The deck closes the top of a radio-driven rover's metal frame and carries 2.27 kg of equipment. The radio aerial is below it. Datum: deck centre, front negative, positions along then across in mm.

- Frame: 203 wide. Side flanges support the deck outward from ±86.5, with M3 threads at ±79.5, ±93. End flanges fill its layer beyond ±104.
- M3 equipment screws: controller at 7 and 77, ±27; side mounts at 7 and 77, ±80; arm at -99 and -23, ±39.5; posts at ±87.5, ±81.
- Servo: opening 41 x 21 centred at -71, 0, with 4 mm screws at 48.5 x 10. It stays shut until wanted, then opens by hand.
- Switches with 6 mm bushes: -19.5, ±66.5 and ±80.5.
- The battery connector, 36 x 13.5 x 10.2 joined, is drawn up near 41.5, 0 for charging.

Collisions are routine. 1,000 a year.

Metal would shut the aerial in and acrylic could crack in a collision, so this is 3 mm polycarbonate, cut by laser. The cutting also makes every hole pattern without tooling.

The panel measures 206 x 203 mm, 1 mm clear of each end flange. A 55.5 x 28 mm window passes the connector. The weakest section runs through the window and the servo screw holes, where 97.7 mm of width is left. There 22.3 N over the 173 mm span gives 6.6 MPa.

The servo opening is a 0.15 mm slit round a piece held by two 0.4 mm tabs. At 40 MPa they shear at 96 N but twist off with less, so nothing may rest there. Each half of the slit starts from a servo screw hole, which keeps the crater of a laser pierce off the edge.

The front arm holes leave 2.4 mm to the panel's edge, closer than any other hole.

The model, in FreeCAD:

```python
"""Deck panel."""

import FreeCAD as App
import Part
from FreeCAD import Vector

WIDTH = 203
SCREW_Y = 93
PANEL_SCREW_X = 79.5
M3_CLEAR = 3.4
PANEL = 3
PANEL_L = 206
PANEL_CORNER_R = 2
WINDOW_X = 41.5
WINDOW = (55.5, 28, 2)  # length, width, corner radius
SERVO_X = -71
SERVO_CUT = (41, 21)  # knockout for a standard servo
SERVO_HOLES = (48.5, 10)
SERVO_HOLE_D = 4.3
KNOCKOUT_SLIT = 0.15  # right through, one pass of the beam
KNOCKOUT_TAB = 0.4  # one at each end: both shear at 96 N, and twist off with less
SWITCH_X = -19.5
SWITCH_Y = 80.5
SPARE_SWITCH_Y = 66.5
SWITCH_HOLE = 6.4
DECK_HOLE_D = 3.2
DECK_HOLES = [(-99, 39.5), (-23, 39.5),  # arm base; each hole has its twin across the middle
              (7, 27), (77, 27),  # controller board
              (7, 80), (77, 80),  # side mounts
              (87.5, 81), (-87.5, 81)]  # posts of an upper deck


def rounded_plate(x, length, width, radius):
    plate = Part.makeBox(length, width, PANEL, Vector(x - length / 2, -width / 2, 0))
    corners = [e for e in plate.Edges if e.BoundBox.ZLength > PANEL / 2]
    return plate.makeFillet(radius, corners)


def hole(x, y, diameter):
    return Part.makeCylinder(diameter / 2, PANEL, Vector(x, y, 0))


def knockout_slit():
    """One half of the slit around the servo knockout, from its lead-in to the tab at the other end."""
    x_out, y_out = SERVO_CUT[0] / 2, SERVO_CUT[1] / 2
    x_in, y_in = x_out - KNOCKOUT_SLIT, y_out - KNOCKOUT_SLIT
    # Each half of the slit is led in from a servo screw hole, as a pierce would leave a crater on it
    x_lead = x_in + (SERVO_HOLES[0] - SERVO_CUT[0]) / 2
    y_low = SERVO_HOLES[1] / 2 - KNOCKOUT_SLIT / 2
    y_high = y_low + KNOCKOUT_SLIT
    y_end = KNOCKOUT_TAB - y_low
    points = [(x_in, y_low), (x_lead, y_low), (x_lead, y_high), (x_out, y_high),
              (x_out, y_out), (-x_out, y_out), (-x_out, y_end),
              (-x_in, y_end), (-x_in, y_in), (x_in, y_in), (x_in, y_low)]
    outline = Part.makePolygon([Vector(SERVO_X + x, y, 0) for x, y in points])
    return Part.Face(outline).extrude(Vector(0, 0, PANEL))


panel = rounded_plate(0, PANEL_L, WIDTH, PANEL_CORNER_R)

cutouts = [rounded_plate(WINDOW_X, *WINDOW)]
for side in (-1, 1):
    cutouts += [hole(x, side * SCREW_Y, M3_CLEAR) for x in (-PANEL_SCREW_X, PANEL_SCREW_X)]
    cutouts += [hole(x, side * y, DECK_HOLE_D) for x, y in DECK_HOLES]
    cutouts += [hole(SWITCH_X, side * y, SWITCH_HOLE) for y in (SWITCH_Y, SPARE_SWITCH_Y)]
    cutouts += [hole(SERVO_X + dx, side * SERVO_HOLES[1] / 2, SERVO_HOLE_D)
                for dx in (-SERVO_HOLES[0] / 2, SERVO_HOLES[0] / 2)]
panel = panel.cut(cutouts)

slit = knockout_slit()
panel = panel.cut([slit, slit.rotated(Vector(SERVO_X, 0, 0), Vector(0, 0, 1), 180)])

result = panel
Part.show(result)
```
